The outer end of each roller on our pool robot needs a closing piece that keeps the rubber track from walking off. Four per robot, 80,000 a year.

Datum: the outer face of the roller's pulley, with distances outward.
- The track runs at 27 mm radius, is 2.5 mm thick with 5.5 mm lugs, and its edge lies at 0.5.
- A 12 mm steel axle passes through the centre.
- Three 4.2 mm screws with 8 mm heads, 3.5 mm high, come from outside at radius 18 and clamp this piece, pulley and hub together.
- Three 6 mm water passages at radius 15, midway between the screws, must stay open.
- The end of the axle's fixed bush is at 7.0 and the frame plate at 8.5. The roller may float sideways against the bush.

The roller axis is 42 mm above the floor, and nothing here may touch the floor. The piece turns at 57 rpm in chlorinated water.

Eighty thousand a year and a shape with a rim, a recess and holes: an ASA moulding, parted at its rim.

The flange starts at 1.0, so the track has 0.5 mm of play. It reaches a radius of 36.5 mm, 1.5 mm past the lug tips at 35, and stays 5.5 mm off the floor. It is 4 mm thick, because the track pushes on its edge. Inside it, a step of 27 mm radius continues the track's seat up to the flange.

The middle is a 3 mm floor, recessed from outside. The screw heads end at 6.5 and pass the frame plate with 2 mm to spare.

A short hub round the axle ends at 6.3. It meets the bush first, after 0.7 mm, so the heads never rub on the plate. Its bore clears the 12 mm axle by about 0.1 mm all round, which centres the disc. The three 6 mm passages go straight through the floor.

CAD program (FreeCAD, mm):

```python
"""Disc. It turns about the y axis, and outward is +y. The pulley's outer face, the datum of the brief, lies at y = 176.5."""

import math
import FreeCAD as App
import Part
from FreeCAD import Vector

WALL = 3
CLEAR = 4.6
DISC_R = 36.5
DRUM_R = 27
TRACK_Y = 164.5
TRACK_W = 25
PULLEY_W = 24
TRACK_PLAY = 0.5
STACK_SCREW_R = 18
FLOOD_R = 15
AXLE_D = 12
FRAME_Y = 185


def polar(r, angle):
    return r * math.cos(math.radians(angle)), r * math.sin(math.radians(angle))


def around(r, count, start=0):
    return [polar(r, start + k * 360 / count) for k in range(count)]


def turned(profile):
    """The profile of (radius, place along the axis), revolved."""
    points = [Vector(r, y, 0) for r, y in profile]
    face = Part.Face(Part.makePolygon(points + points[:1]))
    return face.revolve(Vector(0, 0, 0), Vector(0, 1, 0), 360)


PULLEY_OUT = TRACK_Y + PULLEY_W / 2
DISC_CHEEK = TRACK_Y + TRACK_W / 2 + TRACK_PLAY
STACK_SCREWS, FLOOD_HOLES = around(STACK_SCREW_R, 3, 90), around(FLOOD_R, 3, 30)


def make_disc():
    floor, hub, bore = PULLEY_OUT + WALL, FRAME_Y - 2.2, AXLE_D / 2 + 0.08
    disc = turned([
        (bore + 0.5, PULLEY_OUT),
        (DRUM_R, PULLEY_OUT),
        (DRUM_R, DISC_CHEEK),
        (DISC_R - 0.8, DISC_CHEEK),
        (DISC_R, DISC_CHEEK + 0.8),
        (DISC_R, DISC_CHEEK + 3),
        (DISC_R - 1, DISC_CHEEK + 4),
        (DRUM_R - 1.8, DISC_CHEEK + 4),
        (DRUM_R - 2, floor),
        (AXLE_D / 2 + 3.4, floor),
        (AXLE_D / 2 + 3.2, hub),
        (bore, hub),
        (bore + 0.07, PULLEY_OUT + 0.6),
    ])
    holes = [Part.makeCylinder(d / 2, WALL, Vector(x, PULLEY_OUT, z), Vector(0, 1, 0))
             for d, spots in ((CLEAR, STACK_SCREWS), (6, FLOOD_HOLES))
             for x, z in spots]
    return disc.cut(holes)


result = make_disc()
Part.show(result)
```
